We need 800 a year of the frame and cylinder of a pipetting head; y runs forward from the motor's face, x and z from its screw. It carries a NEMA 11 motor (M2.5 on a 23 mm square, 22×2 pilot) and a 6 mm piston with 11.85 mm slider, 11.2 mm spring, seal retainer (11.85 mm flange, 9.1 mm nose) and 6×1.8 O-ring, whose tip runs from y 41.5 to a stop at 61.5. An M5 nozzle with 5×1 O-ring faces forward at x −21.2, z 0 and takes 40 N; a 3 mm push rod runs at x −21.2, z −6.2 in 3×5×4 and 3×6×4 bushes; 3.9 mm springs round a 2.5 mm rod at x −24, z 6.1 bear at y 52 and 54; a board on x −28.7 has M2.5 screws at (y, z) (43.5, 10.5), (59.3, −10.5), (5.2, −10.5) and an MS5837 sensor at (53.5, 0); host M3 screws enter z 14.3 at y 12 and 56.

Every guide here is placed from the motor's face, so I make one piece, milled from 6061-T6 and anodised. At 800 a year a casting tool wouldn't pay, since the bores need machining anyway.

The cylinder steps down from the motor's seat. A 12 mm bore guides the slider with 0.15 mm clearance. A 9.2 mm gland leaves 1.6 mm for the 1.8 mm cord, an 11% squeeze. It is open to the rear, so that the ring goes in from there; the spring then presses the retainer's nose into it and holds the ring on its floor. The 6.8 mm chamber clears the piston, and its floor at 61.5 is the stop. The body ends at 63, leaving a 1.5 mm wall.

A 2 mm cross drilling at y 53.5 joins chamber and nozzle; the pressure sensor closes its open end. Two 4.6 mm pockets leave a 2 mm web for the springs. The larger bush goes at the rear, so the smaller one can pass through its empty seat. One motor screw sits behind the cross arm, so a 5 mm hole lets the bit through. The M3 holes are sized for wire inserts.

CAD program (build123d, mm):

```python
"""Pump body."""

import math
from build123d import *

body_size, body_length = 28.6, 63
half = body_size / 2
flange_thick = 3
wing_top = 7.95
belly = 8.7  # the underside, just clear of the flange screws' heads
rib_half, rib_start = 6.35, 9.3
arm_start, arm_radius = 40.2, 3.5
board_x = -28.7
lug_top, lug_radius = -2.3, 3.2
rear_lug_y = (1.5, 7.6)
head_room_x, head_room_radius = -16.6, 2.2  # for the flange screw beside the rear lug
front_lug_y = 34
relief_deep, relief_end, relief_top = 1.4, 46, 2
mount_y = (12, 56)
insert_d = 3.65
insert_hole = ((insert_d, 5.4), (3.15, 6.3))
wing_holes = ((10.5, 17.5), (10.5, 43.5), (-10.5, 30.5))
wing_hole_d, wing_hole_chamfer = 4, 0.6
lead_in, edge_break = 0.3, 0.2
bolt_square = 23
pilot_d = 22
bolt_spots = [(sx * bolt_square / 2, sz * bolt_square / 2) for sx in (-1, 1) for sz in (-1, 1)]
pilot_deep, clear_m25 = 2.4, 2.9
key_way_d, key_way_drop = 5, 0.5  # the flange screw behind the cross arm rides through it on the bit; dropped for a wall above it
key_way_x, key_way_z = -bolt_square / 2, bolt_square / 2 - key_way_drop
guide_bore = (12, 38)
gland_bore = (9.2, 40.3)  # squeezes an ISO 3601 O-ring 6 x 1.8 by 11%
chamber_bore = (6.8, 61.5)  # its floor is the plunger's forward stop
vent_d, vent_y = 2, 30
passage_d, passage_y, passage_end = 2, 53.5, -2.7
sensor_pocket, sensor_lead_in = (5.2, 0.85), 0.25  # for an MS5837
sensor_bore = ((3.25, 3.1), (3.05, 3.6))  # pilots its 3.1 collar within 0.08 and squeezes its O-ring by 28%
nozzle_x = -21.2
nozzle_seal = (7.1, 0.8)  # squeezes an O-ring 5 x 1 by 20%
nozzle_port = ((5, 9.2), (4.2, 10.8))  # M5
rod_z = -6.2
bush_length = 4
front_bush_d, rear_bush_d = 5, 6  # the front bush and its ram pass straight through the empty rear seat
front_bush_drill = (4.8, 4.5)
rod_clear_d = 3.6
front_seat_sink = (5.7, 118)  # lead-in: diameter, angle
ejector_x, ejector_z = -24, 6.1
ejector_pocket_d, ejector_web_y, ejector_clear_d = 4.6, (52, 54), 2.9  # a spring bears on each side of the web
board_screws = ((43.5, 10.5), (59.3, -10.5), (5.2, -10.5))
board_tap = ((2.5, 4.7), (2.05, 5.5))  # M2.5
UP = (0, 0, 1)
DOWN = (0, 0, -1)
FORWARD = (0, 1, 0)
BACK = (0, -1, 0)
RIGHT = (1, 0, 0)
BOTTOM = (Align.CENTER, Align.CENTER, Align.MIN)


def half_section(*corners):
    """The sketch of a round piece about z, through (radius, z) corners."""
    with BuildSketch(Plane.XZ) as section:
        Polygon(*corners, align=None)
    return section.sketch


def hole(*steps, chamfer=0):
    """A stepped hole along +z from its mouth; each step is (diameter, depth), the widest first."""
    mouth = steps[0][0] / 2
    corners, start = [(0, 0), (mouth + chamfer, 0)] + [(mouth, chamfer)] * (chamfer > 0), None
    for d, depth in steps:
        corners += [(d / 2, start)] * (start is not None) + [(d / 2, depth)]
        start = depth
    with BuildPart() as room:
        revolve(half_section(*corners, (0, start)), Axis.Z)
    return room.part


def sink(spots, way, *steps, chamfer=0):
    """Cuts such a hole into the piece being built, at each spot."""
    room = hole(*steps, chamfer=chamfer)
    with Locations(*[Plane(spot, z_dir=way).location for spot in spots]):
        add(room, mode=Mode.SUBTRACT)


def block(xs, ys, zs, mode=Mode.ADD):
    """Adds a box between the given faces to the piece being built."""
    with Locations((min(xs), min(ys), min(zs))):
        Box(abs(xs[1] - xs[0]), abs(ys[1] - ys[0]), abs(zs[1] - zs[0]), align=(Align.MIN,) * 3, mode=mode)


with BuildPart() as body:
    block((-half, half), (0, flange_thick), (-half, half))
    block((-half, half), (0, body_length), (-belly, wing_top))
    # Mounting rib and cross arm: one L-shaped face for the host
    with BuildSketch(Plane.XY.offset(wing_top)) as rib:
        Polygon((-rib_half, rib_start), (rib_half, rib_start), (rib_half, body_length), (-half, body_length),
                (-half, arm_start), (-rib_half, arm_start), align=None)
        fillet(rib.vertices().sort_by_distance((-rib_half, arm_start, 0))[0], arm_radius)
    extrude(amount=half - wing_top)
    # Cross arm with the front lug, and the rear lug that carries the board
    with BuildSketch(Plane.YZ.offset(board_x)) as side:
        Polygon((front_lug_y, -half), (body_length, -half), (body_length, half), (arm_start, half),
                (arm_start, lug_top), (front_lug_y, lug_top), align=None)
        fillet(side.vertices().sort_by_distance((arm_start, lug_top, 0))[0], lug_radius)
    extrude(amount=-half - board_x)
    block((board_x, -half), rear_lug_y, (-half, lug_top))
    mounting_face = body.faces().filter_by(Plane.XY).group_by(Axis.Z)[-1].sort_by(SortBy.AREA)[-1]
    chamfer(mounting_face.edges(), edge_break)
    with BuildSketch(Plane.XY.offset(-half)) as head_room:
        Polygon((head_room_x, flange_thick), (0, flange_thick), (0, rib_start), (head_room_x, rib_start), align=None)
        fillet(head_room.vertices().sort_by_distance((head_room_x, flange_thick, 0))[0], head_room_radius)
    extrude(amount=half - belly, mode=Mode.SUBTRACT)
    # Relief over the board's parts
    with BuildSketch(Plane.YZ.offset(board_x)) as relief:
        Polygon((front_lug_y, -half), (relief_end, -half), (relief_end, relief_top), (front_lug_y, relief_top), align=None)
        fillet(relief.vertices().sort_by_distance((relief_end, relief_top, 0))[0], lug_radius)
    extrude(amount=relief_deep, mode=Mode.SUBTRACT)
    # Motor seat and cylinder
    sink([(0, 0, 0)], FORWARD, (pilot_d, pilot_deep), chamfer=lead_in)
    sink([(0, pilot_deep, 0)], FORWARD, (guide_bore[0], guide_bore[1] - pilot_deep), chamfer=lead_in)
    sink([(0, guide_bore[1], 0)], FORWARD, *[(d, y - guide_bore[1]) for d, y in (gland_bore, chamber_bore)], chamfer=lead_in)
    sink([(x, 0, z) for x, z in bolt_spots], FORWARD, (clear_m25, flange_thick))
    sink([(key_way_x, body_length, key_way_z)], BACK, (key_way_d, body_length - arm_start + arm_radius))
    sink([(0, vent_y, -belly)], UP, (vent_d, belly))
    # Air passage, sensor seat and nozzle port
    sink([(board_x, passage_y, 0)], RIGHT, sensor_pocket, (passage_d, passage_end - board_x))
    sink([(board_x + sensor_pocket[1], passage_y, 0)], RIGHT, *[(d, x - sensor_pocket[1]) for d, x in sensor_bore], chamfer=sensor_lead_in)
    sink([(nozzle_x, body_length, 0)], BACK, nozzle_seal, *nozzle_port)
    # Push rod's way, and the pockets for the ejector rod's springs
    sink([(nozzle_x, rear_lug_y[0], rod_z)], FORWARD, (rear_bush_d, rear_lug_y[1] - rear_lug_y[0]), chamfer=lead_in)
    sink([(nozzle_x, front_lug_y, rod_z)], FORWARD, (front_bush_d, bush_length), front_bush_drill)
    with Locations(Plane((nozzle_x, front_lug_y, rod_z), z_dir=FORWARD)):
        sink_r = front_seat_sink[0] / 2
        Cone(sink_r, 0, sink_r / math.tan(math.radians(front_seat_sink[1] / 2)), align=BOTTOM, mode=Mode.SUBTRACT)
    sink([(nozzle_x, body_length, rod_z)], BACK, (rod_clear_d, body_length - front_lug_y))
    sink([(ejector_x, arm_start, ejector_z)], FORWARD, (ejector_pocket_d, ejector_web_y[0] - arm_start))
    sink([(ejector_x, body_length, ejector_z)], BACK, (ejector_pocket_d, body_length - ejector_web_y[1]), (ejector_clear_d, body_length - arm_start))
    # Fastening holes
    sink([(0, y, half) for y in mount_y], DOWN, *insert_hole, chamfer=lead_in)
    sink([(x, y, wing_top) for x, y in wing_holes], DOWN, (wing_hole_d, wing_top + belly), chamfer=wing_hole_chamfer)
    sink([(board_x, y, z) for y, z in board_screws], RIGHT, *board_tap)

result = body.part
```
